This robot elbow joins forearm to link arm and carries four motors. Datum is the forearm axis, 150 mm straight above the crossing elbow axis. The elbow reducer (pilot 140, twelve M8 on 162) seats 88 mm to one side; its motor (pilot 95, four M8 on 130) seats opposite, at the middle plane. The forearm (pilot 84, eight M6 on 104) meets it 321 mm ahead; an inner drive plate (four M6, 88 x 26) 10 mm ahead, its motor 50 mm below the axis; a rear motor plate (four M5, 80 x 74) 52 mm behind. A hose bracket (four M6, 32 x 36) sits 70 mm above, a twin socket (four M4, 53 x 44) 89.5 mm below and 160 ahead. A conduit bracket (two M6, 32 apart) sits 66 mm out on the reducer's side, two clamps (one M5 each) 58 and 43 mm out on the other, and a zeroing gauge (M8) 114 mm from the elbow axis. Two 6 mm dowels place each plate; two M10, 34 apart, hold the end stop. The elbow drive gives 1,500 N m; an end stop brings 28 kN, 121 mm from the elbow axis. Only the elbow reducer's room holds grease, pumped in at one M14 port until it shows at a second. Four M6 threads stay spare, two on top and two on the clamps' side. IP65, light, 200 a year.

So many faces on one hollow body call for a casting. At 200 a year a sand pattern pays and a metal die doesn't. A356 keeps the weight off the shoulder.

The body is a closed shell with walls of about 7 mm round the motor room, cast on a long core for the dry motor room and an upright one for the elbow. The elbow drum is far thicker, 27 mm round the reducer's seat and about 40 mm behind it. There the mould needs feeders and chills, or the metal shrinks into pores that let grease through. A wall between the two rooms keeps the grease in. A keel below makes room for the drive motor that hangs under the forearm axis.

The neck is the slimmest place. Even a plain tube of 57 over 52 mm radius, thinner than the neck at its flats, has 44,700 mm³, so the drive's 1,500 N m gives 34 MPa. The end stop asks for more: 28 kN at 121 mm is 3,388 N m, and with the drive braking too 4,888 N m, which gives 109 MPa. Sand-cast A356 bears that only when heat-treated to T6, where it yields at about 165 MPa, so the casting must have that temper.

The end stop's 28 kN goes into a solid cast pad on the elbow drum, not into thin wall. Brackets and clamps get bosses with 3 mm of stock. All seats are milled, and the reducer's pilot bore is 39 mm deep. Seven threads run through into the motor room: four for the socket, two for the conduit bracket and one for a clamp. Their screws must go in with threadlocker, which also seals them for IP65.

The part in FreeCAD (millimetres):

```python
"""Arm housing. The origin lies on the forearm axis (A4), straight above the elbow axis (A3); ahead is -X, the elbow reducer's side +Y."""

import math
import FreeCAD as App
import Part
from FreeCAD import Vector

ELBOW_UP = 150
STOCK = 3  # machining stock on castings
DRAFT = math.tan(math.radians(1.5))
LEAD = 0.5  # lead-in of seats and spigots
DRILL_POINT = 140
PITCH = {5: 0.8, 6: 1, 8: 1.25, 10: 1.5, 14: 1.5}
X, Y, Z, O = Vector(1, 0, 0), Vector(0, 1, 0), Vector(0, 0, 1), Vector(0, 0, 0)


def facing(way, at=O, across=None):
    """The frame at a point that looks along way."""
    x_dir = across or (Y if abs(way.x) > 0.9 else Z if abs(way.x) > 0.6 else X)
    return App.Placement(Vector(at), App.Rotation(x_dir, way.cross(x_dir), way, "ZXY"))


def shifted(on, x, y, z):
    """A frame moved along its own axes."""
    return App.Placement(on.multVec(Vector(x, y, z)), on.Rotation)


def polar(r, angle):
    return r * math.cos(math.radians(angle)), r * math.sin(math.radians(angle))


def ring(on, d, count, start=0):
    """Points on a pitch circle."""
    return [on.multVec(Vector(*polar(d / 2, start + k * 360 / count), 0)) for k in range(count)]


def grid(on, wide, high):
    """The corners of a rectangle."""
    return [on.multVec(Vector(i * wide / 2, j * high / 2, 0)) for i, j in ((-1, -1), (1, -1), (1, 1), (-1, 1))]


def outline(points, on):
    """A polygon; a third number rounds that corner."""
    corners = [Vector(p[0], p[1], 0) for p in points]
    bends = []
    for i, p in enumerate(points):
        at = corners[i]
        bend = [at]
        if len(p) == 3:
            r = p[2]
            back = (corners[i - 1] - at).normalize()
            ahead = (corners[(i + 1) % len(corners)] - at).normalize()
            middle = (back + ahead).normalize()
            half = back.getAngle(ahead) / 2
            run = r / math.tan(half)
            bend = [at + back * run, at + middle * (r / math.sin(half) - r), at + ahead * run]
        bends.append([on.multVec(q) for q in bend])
    edges = []
    for i, bend in enumerate(bends):
        edges.append(Part.LineSegment(bends[i - 1][-1], bend[0]).toShape())
        if len(bend) == 3:
            edges.append(Part.Arc(*bend).toShape())
    return Part.Wire(edges)


def oblong(on, wide, high, r):
    u, v = wide / 2, high / 2
    return outline([(-u, -v, r), (u, -v, r), (u, v, r), (-u, v, r)], on)


def extrude(wire, along):
    return Part.Face(wire).extrude(along)


def block(on, wide, high, r, length):
    """A rounded rectangle extruded along the frame's normal."""
    return extrude(oblong(on, wide, high, r), on.Rotation.multVec(Z * length))


def loft(wires):
    return Part.makeLoft(wires, True, True)


def spin(points, on):
    """Revolves (radius, height) points about the frame's normal."""
    upright = on * App.Placement(O, App.Rotation(X, 90))
    return Part.Face(outline(points, upright)).revolve(on.Base, on.Rotation.multVec(Z), 360)


def boss(way, at, d, length, edge=2):
    """A cast boss, d across at its top, with draft and a rounded edge."""
    return spin([(0, 0), (d / 2 + length * DRAFT, 0), (d / 2, length, edge), (0, length)], facing(way, at))


def pad(on, wide, high, r, length):
    """A cast pad, wide x high at its root, with draft."""
    less = 2 * length * DRAFT
    return loft([oblong(on, wide, high, r), oblong(shifted(on, 0, 0, length), wide - less, high - less, r)])


def pilot_hole(kind, size, depth):
    """Diameter and full depth of the drilled hole under a thread or a reamed fit."""
    if kind == "tap":
        return round(size - PITCH[size], 2), depth + 3 * PITCH[size]
    return round(size - 0.2, 1), depth + 1


def cutter_section(kind, size, depth):
    r = size / 2
    if kind == "face":
        return [(0, 0), (r, 0), (r, depth), (0, depth)]
    if kind == "seat":
        return [(0, 0), (r + LEAD, 0), (r, -LEAD), (r, -depth), (0, -depth)]
    if kind in ("tap", "ream"):
        core, deep = pilot_hole(kind, size, depth)
        point = core / 2 / math.tan(math.radians(DRILL_POINT / 2))
        return [(0, 0), (r, 0), (r, -depth), (core / 2, -depth), (core / 2, -deep), (0, -deep - point)]
    return [(0, 0), (r, 0), (r, -depth), (0, -depth)]


def cutter(kind, on, size, depth):
    if isinstance(size, tuple):
        return block(on, *size, depth if kind == "face" else -depth)
    return spin(cutter_section(kind, size, depth), on)


def machine(body, cuts):
    return body.cut([cutter(kind, facing(way, p), size, depth)
                     for name, kind, way, points, size, depth in cuts for p in points])


def grease_port(way, at, deep, m=14):
    """A drilled way, tapped for a sunk plug."""
    return [("grease way", "hole", way, [at + way * 10], m - PITCH[m], deep + 10),
            ("plug thread", "tap", way, [at + way * 10], m, 24)]


MID_PILOT, MID_PILOT_L, MID_CASE_PCD, MID_CASE_M, MID_CASE_N = 140, 38, 162, 8, 12  # A3, cycloidal
WAVE_CASE_PCD = 104  # A5, hollow strain wave

A3_MOTOR_PILOT, A3_MOTOR_PCD, A3_MOTOR_M = 95, 130, 8
A4_MOTOR_LENGTH = 150
SPIGOT_L = 3
MOTOR_SEAT = SPIGOT_L + 2.3  # an O-ring of 3 lies under the spigot of A1, A2 and A3
TWIN_FLANGE = (64, 56, 5)

STOP_M, STOP_SCREW_L, STOP_GRIP = 10, 25, 9
STOP_SCREWS = [Vector(s * 17, 0, 0) for s in (-1, 1)]
GAUGE_PIN_D = 6


def about_y(at, r, angle):
    """A frame that looks along y, r from the point; its x points outward, at the angle from x toward z."""
    u, v = polar(1, angle)
    return facing(Y, at + Vector(u, 0, v) * r, Vector(u, 0, v))


def stop_cuts(frame, size):
    return [("stop pad", "face", Y, [frame.Base], size, STOCK + 1),
            ("stop threads", "tap", Y, [frame.multVec(p) for p in STOP_SCREWS], STOP_M, STOP_SCREW_L - STOP_GRIP + 3)]


def gauge_cuts(way, at, through):
    return [("gauge thread", "tap", way, [at], 8, 10), ("gauge pin hole", "hole", way, [at], GAUGE_PIN_D, through)]


A3_FACE = 88
A3_GAUGE_R = 114
ARM_FRONT, ARM_REAR, ARM_R, ARM_WALL = -321, 52, 66, 7
ARM_TAIL = (85, 78, 33, 52)  # half width, y and z of the crease, crown
ELBOW_AT, ELBOW_R = Z * -ELBOW_UP, 97
A3_PLACE = facing(Y, ELBOW_AT + Y * A3_FACE)
A3_DRIVE = facing(Y, ELBOW_AT, -X)
GEAR_PLATE_X = -10
KEEL_HALF, KEEL_Z, KEEL_FRONT = 41, -91, -208
GEAR_PLATE_SCREWS = grid(facing(X, X * GEAR_PLATE_X), 88, 26)
GEAR_PLATE_PINS = [Vector(GEAR_PLATE_X, s * 51, 0) for s in (-1, 1)]
MOTOR_PLATE_SCREWS = grid(facing(X, X * ARM_REAR), 80, 74)
MOTOR_PLATE_PINS = [Vector(ARM_REAR, s * 15, 40) for s in (-1, 1)]
NECK_BOLTS = ring(facing(-X, X * ARM_FRONT), WAVE_CASE_PCD, 8, 22.5)
NECK_PILOT = 84
BRACKET_Z = 70
BRACKET_SCREWS = grid(facing(Z, (-2, 0, BRACKET_Z)), 32, 36)
SPARE_BOSSES = [Vector(-166, s * 18, 68) for s in (-1, 1)]
FLANK_BOSSES = [Vector(x, -68, -20) for x in (-229, -183)]
A3_GAUGE, A3_STOP = about_y(ELBOW_AT + Y * 18, A3_GAUGE_R, 245), about_y(A3_PLACE.Base, 121, 161.5)
ARM_INLET = Vector(-262, 66, -86)  # the conduit crosses under the arm from a gland here
INLET_SCREWS = [ARM_INLET + Vector(x, 0, 64) for x in (0, 32)]
ARM_CLAMPS = [Vector(-165, -KEEL_HALF - 17, -80), Vector(22, -KEEL_HALF - 2, -64)]
TWIN_AT = facing(-Z, (GEAR_PLATE_X - A4_MOTOR_LENGTH, 0, KEEL_Z + 1.5))
TWIN_SCREWS = grid(TWIN_AT, 53, 44)
A3_GREASE = [(way, ELBOW_AT + Y * 38 + way * ELBOW_R) for way in (X, -Z)]
ARM_PORTS = [cut for way, at in A3_GREASE for cut in grease_port(way, at, 46)]
# name, kind, way, points, size, depth
ARM_CUTS = [
    ("front face", "face", -X, [X * ARM_FRONT], 2 * ARM_R + 8, STOCK + 1),
    ("forearm seat", "seat", -X, [X * ARM_FRONT], NECK_PILOT, 6),
    ("forearm threads", "tap", -X, NECK_BOLTS, 6, 15),
    ("rear face", "face", X, [X * ARM_REAR], (190, 120, 11), STOCK + 1),
    ("keel face", "face", X, [(ARM_REAR, 0, -65)], (2 * KEEL_HALF + 9, 62, 11), 30),
    ("gear plate seat", "face", X, [X * GEAR_PLATE_X], (126, 54, 11), STOCK + 1),
    ("gear plate threads", "tap", X, GEAR_PLATE_SCREWS, 6, 12),
    ("gear plate pin holes", "ream", X, GEAR_PLATE_PINS, 6, 8),
    ("motor plate threads", "tap", X, MOTOR_PLATE_SCREWS, 5, 13),
    ("motor plate pin holes", "ream", X, MOTOR_PLATE_PINS, 6, 8),
    ("A3 reducer face", "face", Y, [A3_PLACE.Base], 2 * ELBOW_R + 6, STOCK + 1),
    ("A3 reducer seat", "seat", Y, [A3_PLACE.Base], MID_PILOT, MID_PILOT_L + 1),
    ("A3 case threads", "tap", Y, ring(A3_PLACE, MID_CASE_PCD, MID_CASE_N), MID_CASE_M, 16),
    ("A3 motor face", "face", -Y, [ELBOW_AT], (114, 114, 11), STOCK + 1),
    ("A3 motor seat", "seat", -Y, [ELBOW_AT], A3_MOTOR_PILOT, MOTOR_SEAT),
    ("A3 motor threads", "tap", -Y, ring(A3_DRIVE, A3_MOTOR_PCD, 4, 45), A3_MOTOR_M, 17),
    ("gauge seat", "face", -Y, [A3_GAUGE.Base], 16, 8), *gauge_cuts(-Y, A3_GAUGE.Base, 62),
    *stop_cuts(A3_STOP, 74),
    ("conduit bracket pads", "face", Y, INLET_SCREWS, 44, STOCK + 1),
    ("conduit bracket threads", "tap through", Y, INLET_SCREWS, 6, 22),
    ("flank and clamp pads", "face", -Y, FLANK_BOSSES + ARM_CLAMPS, 26, STOCK + 1),
    ("flank threads", "tap", -Y, FLANK_BOSSES, 6, 7),
    ("conduit clamp thread", "tap", -Y, [ARM_CLAMPS[0]], 5, 10),
    ("clip thread", "tap through", -Y, [ARM_CLAMPS[1]], 5, 10),
    ("bracket pads", "face", Z, BRACKET_SCREWS + SPARE_BOSSES, 26, STOCK + 1),
    ("bracket threads", "tap", Z, BRACKET_SCREWS + SPARE_BOSSES, 6, 10),
    ("socket seat", "face", -Z, [TWIN_AT.Base], (TWIN_FLANGE[0] + 2, TWIN_FLANGE[1] + 2, 6), STOCK),
    ("way of the leads", "pocket", -Z, [TWIN_AT.Base], (44, 36, 6), ARM_WALL + 1),
    ("socket threads", "tap through", -Z, TWIN_SCREWS, 4, ARM_WALL)]


def arm_section(on, half, crease_y, crease_z, crown, swell=1.0):
    """Six arcs: a crown above and below, and two flanks on each side that meet at the widest line."""
    flank = Vector(half + crease_y, crease_z, 0) * 0.5 + Vector(crease_z, half - crease_y, 0).normalize() * swell
    edges = []
    for s in (1, -1):
        for arc in (((s * half, 0), (s * flank.x, s * flank.y), (s * crease_y, s * crease_z)),
                    ((s * crease_y, s * crease_z), (0, s * crown), (-s * crease_y, s * crease_z)),
                    ((-s * crease_y, s * crease_z), (-s * flank.x, s * flank.y), (-s * half, 0))):
            edges.append(Part.Arc(*[on.multVec(Vector(u, v, 0)) for u, v in arc]).toShape())
    return Part.Wire(edges)


def round_section(x, r):
    """A full circle that starts 44 degrees below +Y."""
    circle = Part.Circle()
    circle.Radius = r
    circle.transform((facing(X, X * x) * App.Placement(O, App.Rotation(Z, -44))).toMatrix())
    return Part.Wire([circle.toShape()])


def scoops(x0, x1, r0, r1):
    """Four flats between the bolts of a flange."""
    tools = []
    for angle in (45, 135, 225, 315):
        out = Vector(0, *polar(1, angle))
        side = X.cross(out)
        on = facing(side, side * -45, X)
        tools.append(extrude(outline([(x0 - 2, r0 + 15), (x0, r0, 1.5), (x1, r1, 1.5), (x1 + 2, r1 + 15)], on), side * 90))
    return tools


def arm_skin():
    rear = ARM_REAR + STOCK
    part = spin([(0, -STOCK), (73, -STOCK), (76, 14), (86, 16), (88, 24), (ELBOW_R + 1, 26, 4),
                 (ELBOW_R - 0.7, A3_FACE + STOCK), (0, A3_FACE + STOCK)], facing(Y, ELBOW_AT, Z))
    part = part.fuse(loft([outline([(-96 + k, -140), (48 - k, -140), (48 - k, -10), (-140 + k, -10)], facing(-Y, Y * y))
                           for y, k in ((28, 0), (62, 1), (70, 9))]))
    part = part.cut(block(facing(X, (rear, 0, -60)), 2 * KEEL_HALF + 6, 68, 11, 60))
    part = part.fuse(loft([round_section(-296, ARM_R - 1), arm_section(facing(X, X * rear), *ARM_TAIL)]))
    part = part.fuse(spin([(0, ARM_FRONT - STOCK), (ARM_R, ARM_FRONT - STOCK), (ARM_R, -307), (ARM_R + 1, -305),
                           (ARM_R + 1, -297), (ARM_R - 4, -292), (0, -292)], facing(X)))
    part = part.cut(scoops(-288, -250, 57, 58))
    adds = [loft([oblong(facing(X, (x, 0, (z - 20) / 2)), 2 * half, -20 - z, 12)
                  for x, half, z in ((KEEL_FRONT - 35, 22, -50), (KEEL_FRONT, KEEL_HALF, KEEL_Z), (rear, KEEL_HALF, KEEL_Z))])]
    adds.append(pad(shifted(A3_GAUGE, -9, 0, -2), 40, 22, 8, 62))
    adds.append(pad(shifted(A3_STOP, 0, 0, -58), 64, 32, 6, 58 + STOCK - 0.5))
    for at in INLET_SCREWS + FLANK_BOSSES:
        out = Y * math.copysign(1, at.y)
        adds.append(boss(out, at - out * 24, 16, 24 + STOCK))
    for at in ARM_CLAMPS:
        adds.append(boss(-Y, (at.x, -28, at.z), 18, STOCK - 28 - at.y))
    for at in BRACKET_SCREWS + SPARE_BOSSES:
        adds.append(boss(Z, at - Z * 24, 18, 24 + STOCK))
    for piece in adds:
        part = part.fuse(piece)
    return part


def arm_room():
    wall = ARM_WALL
    part = loft([round_section(-225, 57), arm_section(facing(X, X * (ARM_REAR - 17)), 76, 71, 28, 45)])
    part = part.fuse(spin([(0, ARM_FRONT + 23), (50, ARM_FRONT + 23), (52, -244), (57, -225), (0, -225)], facing(X)))
    for side in (-1, 1):  # lugs under the gear plate
        part = part.cut(block(facing(X, (GEAR_PLATE_X + STOCK, side * 60, 0)), 60, 46, 6, -22))
    part = part.cut(boss(Y, FLANK_BOSSES[1], 16, 16, 4))  # it keeps the open thread blind
    part = part.fuse(Part.makeCylinder(NECK_PILOT / 2 - STOCK, 40, X * (ARM_FRONT - 5), X))
    part = part.fuse(block(facing(X, X * (GEAR_PLATE_X + STOCK)), 148, 58, 18, 66))
    part = part.fuse(loft([oblong(facing(X, (x, 0, (z - 16) / 2)), 2 * half, -16 - z, 6) for x, half, z in (
        (KEEL_FRONT - 26, 18, -48), (KEEL_FRONT + 4, KEEL_HALF - wall, KEEL_Z + wall), (ARM_REAR + 7, KEEL_HALF - wall, KEEL_Z + wall))]))
    return part.fuse(spin([(0, -5), (30, -5), (30, 12), (54, 12, 5), (58, A3_FACE - MID_PILOT_L + 2),
                           (MID_PILOT / 2 - STOCK, A3_FACE - MID_PILOT_L + 2),
                           (MID_PILOT / 2 - STOCK, A3_FACE + 5), (0, A3_FACE + 5)], facing(Y, ELBOW_AT)))


skin = arm_skin()
room = arm_room()
cuts = ARM_CUTS + ARM_PORTS

result = machine(skin.cut(room), cuts).removeSplitter()
Part.show(result)
```
